A driverless cart creeps under racks at up to 0.1 m/s, with 1,300 kg moving in all, and needs a soft edge that works a switch strip and then goes on yielding for about 25 mm while it stops. The nose has sides at ±270 mm, corners of 50 mm radius and a front arc of 620 mm radius. Round it runs a steel rail 5 mm thick, from 30 to 50 mm above the floor, ending 470 mm behind the foremost point of the nose. The strip, 6 mm thick and 16 mm high, lies on the rail across the front, out to 262 mm each side. A scanner looks out from 64 mm upward, the floor needs 20 mm of clearance, and the cart passes between castors 600 mm apart. 120 a year.

Foam is the obvious choice for a part that must give way over a long stroke, and at this volume a simple two-part mould pays. I use polyurethane foam that forms its own skin in the shut tool, so no cover is needed.

The front is an arc of 700 mm radius, 55 mm ahead of the nose. Less the rail and the strip, that leaves 44 mm of foam at the middle and slightly more toward the corners. Yielding 25 mm after the strip has switched means squeezing it by more than half, which has to be tested.

The sides stand at ±280 mm, which passes the castors with 20 mm each side but leaves only about 5 mm of foam beside the rail. They protect against scraping, not against a blow. The height runs from 24 to 58 mm, under the scanner's view. The recess for rail and strip is open below, so the part leaves its mould easily; it slides over the rail from the front and is bonded.

The part in build123d (millimetres):

```python
"""Bumper. Polyurethane foam with an integral skin. It presses the switch strip against the rail, and its 44 or more yield a further 25 while the vehicle stops.

-y is ahead and z = 0 is the floor; the nose's foremost point is at y = -275.
"""

import math
from build123d import *

HALF = 270
SEAM = 10
APEX = -275
FRONT_R = 620
CORNER_R = 50
CORNER_FLAT = 6  # a flat between the rolled front and each corner
FRONT_ANGLE = math.asin((HALF - CORNER_R) / math.hypot(FRONT_R - CORNER_R, CORNER_FLAT)) - math.atan2(CORNER_FLAT, FRONT_R - CORNER_R)
CORNER_Y = APEX + FRONT_R - (FRONT_R - CORNER_R) * math.cos(FRONT_ANGLE) + CORNER_FLAT * math.sin(FRONT_ANGLE)
BUMPER_Z, BUMPER_SIDE, BUMPER_APEX, BUMPER_R, BUMPER_END = (24, 58), 280, -330, 700, 200
EDGE_STRIP = (524, 6, 16)  # the switch strip lies on the steel rail, behind the foam
RAIL = 5
RAIL_Z = (30, 50)


def nose_plan(out, rear, apex=APEX):
    """The nose's outline, grown by out, back to y = rear."""
    along = Vector(math.cos(FRONT_ANGLE), math.sin(FRONT_ANGLE))
    a = Vector(0, apex + FRONT_R) + Vector(along.Y, -along.X) * (FRONT_R + out)
    b, c = a + along * CORNER_FLAT, Vector(HALF + out, CORNER_Y + apex - APEX)
    with BuildSketch() as sketch:
        with BuildLine():
            Line(a, b)
            TangentArc(b, c, tangent=along)
            Line(c, (c.X, rear))
            mirror(about=Plane.YZ)
            ThreePointArc((-a.X, a.Y), (0, apex - out), a)
            Line((-c.X, rear), (c.X, rear))
        make_face()
    return sketch.sketch


def bumper_plan():
    y = BUMPER_APEX + BUMPER_R - math.sqrt(BUMPER_R ** 2 - BUMPER_SIDE ** 2)
    with BuildSketch() as sketch:
        with BuildLine():
            ThreePointArc((-BUMPER_SIDE, y), (0, BUMPER_APEX), (BUMPER_SIDE, y))
            Polyline((BUMPER_SIDE, y), (BUMPER_SIDE, BUMPER_END), (-BUMPER_SIDE, BUMPER_END), (-BUMPER_SIDE, y))
        make_face()
        fillet(sketch.vertices().group_by(Axis.Y)[0], 14)
    return sketch.sketch


def strip_plan(play=0, longer=0):
    """The switch strip on the bumper's rail, from corner to corner."""
    with BuildSketch() as sketch:
        add(nose_plan(RAIL + EDGE_STRIP[1] + play, 0))
        add(nose_plan(RAIL - play, SEAM), mode=Mode.SUBTRACT)
        Rectangle(EDGE_STRIP[0] + longer, -2 * BUMPER_APEX, mode=Mode.INTERSECT)
    return sketch.sketch


low, high = BUMPER_Z
with BuildPart() as bumper:
    extrude(Pos(0, 0, low) * bumper_plan(), high - low)
    fillet([e for e in bumper.edges().group_by(Axis.Z)[-1] if e.center().Y < BUMPER_END - 1], 12)
    extrude(nose_plan(0.5, BUMPER_END + 1), high, mode=Mode.SUBTRACT)
    for recess in (nose_plan(RAIL + 0.1, BUMPER_END + 1), strip_plan(0.1, 4)):
        extrude(recess, RAIL_Z[1] + 0.2, mode=Mode.SUBTRACT)

result = bumper.part
```
